This deck joins everything on a small four-rotor camera drone, 1,000 a year, used dry. From its centre, x rearward, M2 screws fix motors at (±39, ±39), each by four on a 9 mm circle along x and y round a 4 mm shaft clip; standoffs at (±27.5, 0), (0, ±36), (-66.5, ±12.5) and (58.5, 0); a circuit board 18 mm out on both axes; camera brackets at x -57.8 and -47.8, y ±13.9; an accessory mount at (-37.5, ±12); and an aerial holder at (43, 0). A camera 20 wide and 19 high tilts 0 to 30° about x -52.8, 2.8 mm above the deck; a 10 mm strap passes at x ±14.4, two 3.2 mm battery leads at the left rear, a 1.4 mm lead behind the camera and a 2.5 mm aerial stem near x 48.6, while loads are 3.7 N per motor, 19 N from the battery and 100 N upward at a nose standoff.

The 100 N at the nose sets the thickness. It acts 18.7 mm from the section through the rear bracket hole, where the strip beside the camera has 7.2 mm of metal left. At 3 mm thick that gives 1,870 / (7.2 x 3² / 6) = 173 MPa, about a third of the yield of aluminium 7075-T6.

The plate is flat, so it is milled from sheet with a 2 mm cutter, and its holes are drilled. A laser would melt the edges and leave fine cracks in this alloy, which knocks and vibration could open. Black anodising protects it.

A notch 20.6 mm wide lets the camera swing through the deck, with a narrower bay behind it for the lead. Each motor sits on a diamond pad that keeps 2.2 mm of metal outside the screw holes, with a 4.3 mm relief for the clip. The strap slots are 12.8 x 2.6 mm. The windows take out weight between the load paths, and the left rear one also passes the battery leads. Inner corners have radii of at least 1 mm.

CAD program (CadQuery, mm):

```python
"""Main plate."""

from math import radians, sin, sqrt, tan
import cadquery as cq

M2_CLEAR = 2.2
PLATE_T = 3
ARM = 39  # from the centre to each motor, along and across
ROTORS = {  # place, spin seen from above, angle of one blade
    "front left": (-ARM, -ARM, 1, 30),
    "rear left": (ARM, -ARM, -1, 20),
    "rear right": (ARM, ARM, 1, 75),
    "front right": (-ARM, ARM, -1, 80),
}
MOTORS = [(x, y) for x, y, _, _ in ROTORS.values()]
NOSE_X, NOSE_Y, CENTRE_X, SIDE_Y, TAIL_X = -66.5, 12.5, 27.5, 36, 58.5
NOSE_POSTS = [(NOSE_X, -NOSE_Y), (NOSE_X, NOSE_Y)]
BELLY_POSTS = [(-CENTRE_X, 0), (CENTRE_X, 0), (0, -SIDE_Y), (0, SIDE_Y)]
OUTER_POSTS = [*NOSE_POSTS, (TAIL_X, 0)]
POSTS = [*BELLY_POSTS, *OUTER_POSTS]
STACK = 25.5
STACK_R = STACK / sqrt(2)
STACK_HOLES = [(-STACK_R, 0), (STACK_R, 0), (0, -STACK_R), (0, STACK_R)]
MOTOR_PCD = 9
MOTOR_SCREWS = [(MOTOR_PCD / 2, 0), (0, MOTOR_PCD / 2), (-MOTOR_PCD / 2, 0), (0, -MOTOR_PCD / 2)]
CAMERA_X = -52.8
CAMERA_W = 20
BRACKET_SCREWS = 10
BRACKET_SCREW_Y = 3.9
BRACKET_HOLES = [(CAMERA_X + i * BRACKET_SCREWS / 2, j * (CAMERA_W / 2 + BRACKET_SCREW_Y)) for j in (-1, 1) for i in (-1, 1)]
MOUNT_X = -33.3
EYE_D = 11.8
MOUNT_HOLES = [(-37.5, -12), (-37.5, 12)]
AERIAL_X = 49
HOLDER_SCREW_X = 43  # second screw of the holder
PAD_TIP, PAD_R, PAD_NECK, CUTTER_R = 9.2, 2, 2.7, 1.4
LEAD_BAY_X, LEAD_BAY_Y = MOUNT_X - EYE_D / 2, 2.8  # way for the camera lead through the plate and the foot of the mount
NOTCH_X, NOTCH_Y, WAIST_Y, POINT_R, POINT_ANGLE = -43.8, CAMERA_W / 2 + 0.3, 26.5, 3.3, 30
POINT_Y = SIDE_Y + POINT_R / sin(radians(POINT_ANGLE))
POINT_X = (POINT_Y - WAIST_Y) * tan(radians(POINT_ANGLE))
PLATE_HALF = [
    (LEAD_BAY_X, -LEAD_BAY_Y, CUTTER_R), (NOTCH_X, -LEAD_BAY_Y, 1), (NOTCH_X, -NOTCH_Y, CUTTER_R), (-62, -NOTCH_Y, 2), (-64, -9.5, 2), (-69.3, -9.5, 2.4), (-69.3, -15, 3),
    (-ARM - PAD_TIP + PAD_NECK, -ARM + PAD_NECK, CUTTER_R), (-ARM - PAD_TIP, -ARM, PAD_R), (-ARM, -ARM - PAD_TIP, PAD_R),
    (-ARM + PAD_TIP, -ARM, PAD_R), (-ARM + PAD_TIP - PAD_NECK, -ARM + PAD_NECK, CUTTER_R),
    (-19, -WAIST_Y, 14), (-POINT_X, -WAIST_Y, 8), (0, -POINT_Y, POINT_R), (POINT_X, -WAIST_Y, 8), (19, -WAIST_Y, 14),
    (ARM - PAD_TIP + PAD_NECK, -ARM + PAD_NECK, CUTTER_R), (ARM - PAD_TIP, -ARM, PAD_R), (ARM, -ARM - PAD_TIP, PAD_R),
    (ARM + PAD_TIP, -ARM, PAD_R), (39.5, -30.3, 6), (39.5, -6, 6), (TAIL_X + 3, -3.2, 2.8),
]
FRONT_WINDOW = [(-18, -18.5, CUTTER_R), (-56, -20, CUTTER_R), (-41, -29, 3)]
REAR_WINDOW = [(20, -6.5, 2), (35, -6.5, 2), (35, -24.5, 2), (20, -17, 2)]
CENTRE_WINDOW, CLIP_RELIEF_D, STEM_HOLE_D = (19, 27, 6), 4.3, 4.3
STRAP_SLOT_X, STRAP_SLOT = 14.4, (12.8, 2.6)


def rounded_outline(corners):
    """A closed outline from corners (x, y, radius)."""
    points = [cq.Vector(x, y) for x, y, _ in corners]
    outline = cq.Workplane("XY")
    for i, (_, _, r) in enumerate(corners):
        corner = points[i]
        back = (points[i - 1] - corner).normalized()
        ahead = (points(i + 1) if callable(points) else points[(i + 1) % len(points)]) - corner
        ahead = ahead.normalized()
        half_angle = back.getAngle(ahead) / 2
        reach = r / tan(half_angle)
        start = corner + back * reach
        middle = corner + (back + ahead).normalized() * (r / sin(half_angle) - r)
        end = corner + ahead * reach
        outline = outline.lineTo(start.x, start.y) if i else outline.moveTo(start.x, start.y)
        outline = outline.threePointArc((middle.x, middle.y), (end.x, end.y))
    return outline.close()


def mirrored(corners):
    return [(x, -y, r) for x, y, r in reversed(corners)]


def plate_holes():
    """All M2 clearance holes of the main plate."""
    motor_holes = [(x + u, y + v) for x, y in MOTORS for u, v in MOTOR_SCREWS]
    return [*motor_holes, *POSTS, *STACK_HOLES, *BRACKET_HOLES, *MOUNT_HOLES, (HOLDER_SCREW_X, 0)]


STEM_HOLE = (AERIAL_X - 0.4, 0)

plate = rounded_outline(PLATE_HALF + mirrored(PLATE_HALF)).extrude(PLATE_T)
for window in (FRONT_WINDOW, REAR_WINDOW):
    plate = plate.cut(rounded_outline(window).extrude(PLATE_T))
    plate = plate.cut(rounded_outline(mirrored(window)).extrude(PLATE_T))

window_x, window_y, window_r = CENTRE_WINDOW
plate = plate.cut(
    cq.Workplane("XY")
    .box(window_x, window_y, PLATE_T, centered=(True, True, False))
    .edges("|Z")
    .fillet(window_r)
)

plate = (
    plate.faces(">Z")
    .workplane(origin=(0, 0, 0))
    .pushPoints([(-STRAP_SLOT_X, 0), (STRAP_SLOT_X, 0)])
    .slot2D(*STRAP_SLOT, angle=90)
    .cutThruAll()
    .pushPoints(plate_holes())
    .hole(M2_CLEAR)
    .pushPoints(MOTORS)
    .hole(CLIP_RELIEF_D)
    .pushPoints([STEM_HOLE])
    .hole(STEM_HOLE_D)
)

result = plate
```
